The crank shaft of a fishing reel turns in a ball bearing that sits in an open seat in a plastic frame. Something must keep the bearing from being drawn out.

- Bearing: 11 mm outside, flush with the frame's face. Its inner ring is 6.9 mm across and must turn freely; its outer ring starts at 7.3 mm.
- Shaft: 6.6 mm where it leaves the bearing. A 10.5 mm collar and an 18 mm gear start 1.0 mm above the frame's face.
- Frame: two flush bosses for 2 mm tapping screws, 12.3 mm either side of the shaft's axis.
- Pull: the helical gears draw the shaft outward with 118 N at full drag.
- Splash of fresh water.
- Needed: 200,000 a year.

With only 1.0 mm under the gear, the retainer has to be a thin flat plate. It is blanked in one stroke from 0.76 mm stainless strip, which leaves 0.24 mm to the turning parts.

A 9 mm hole clears the shaft and the inner ring and laps the outer ring by 1 mm all round. The body is 14 mm wide round the hole and tapers to an ear at each screw, with 2.2 mm clearance holes. The screw heads lie outside the gear.

The pull puts 59 N on each screw. Taken from the edge of the bearing, 6.8 mm in, that bends the 5 mm of metal left beside the hole to about 830 MPa if the ends are free to tilt. Soft stainless would yield, so the strip is spring-hard 301. The clamped ears lower the stress, but the margin is thin.

CAD program (CadQuery, mm):

```python
"""Retainer."""

from math import acos, cos, degrees, radians, sin
import cadquery as cq


def polar(radius, angle, about=(0, 0)):
    return about[0] + radius * cos(radians(angle)), about[1] + radius * sin(radians(angle))


CLEAR = 2.2
RETAINER_T = 0.76
RETAINER_SCREW = 12.3

BODY_R = 7
END_R = 2.7

right, left = (RETAINER_SCREW, 0), (-RETAINER_SCREW, 0)
# direction from each centre to where the straight flanks touch the arcs
way = degrees(acos((BODY_R - END_R) / RETAINER_SCREW))

result = (
    cq.Workplane("XY")
    .moveTo(*polar(BODY_R, way))
    .threePointArc((0, BODY_R), polar(BODY_R, 180 - way))
    .lineTo(*polar(END_R, 180 - way, left))
    .threePointArc((-RETAINER_SCREW - END_R, 0), polar(END_R, 180 + way, left))
    .lineTo(*polar(BODY_R, 180 + way))
    .threePointArc((0, -BODY_R), polar(BODY_R, -way))
    .lineTo(*polar(END_R, -way, right))
    .threePointArc((RETAINER_SCREW + END_R, 0), polar(END_R, way, right))
    .close()
    .pushPoints([right, left])
    .circle(CLEAR / 2)
    .moveTo(0, 0)
    .circle(4.5)
    .extrude(RETAINER_T)
)
```
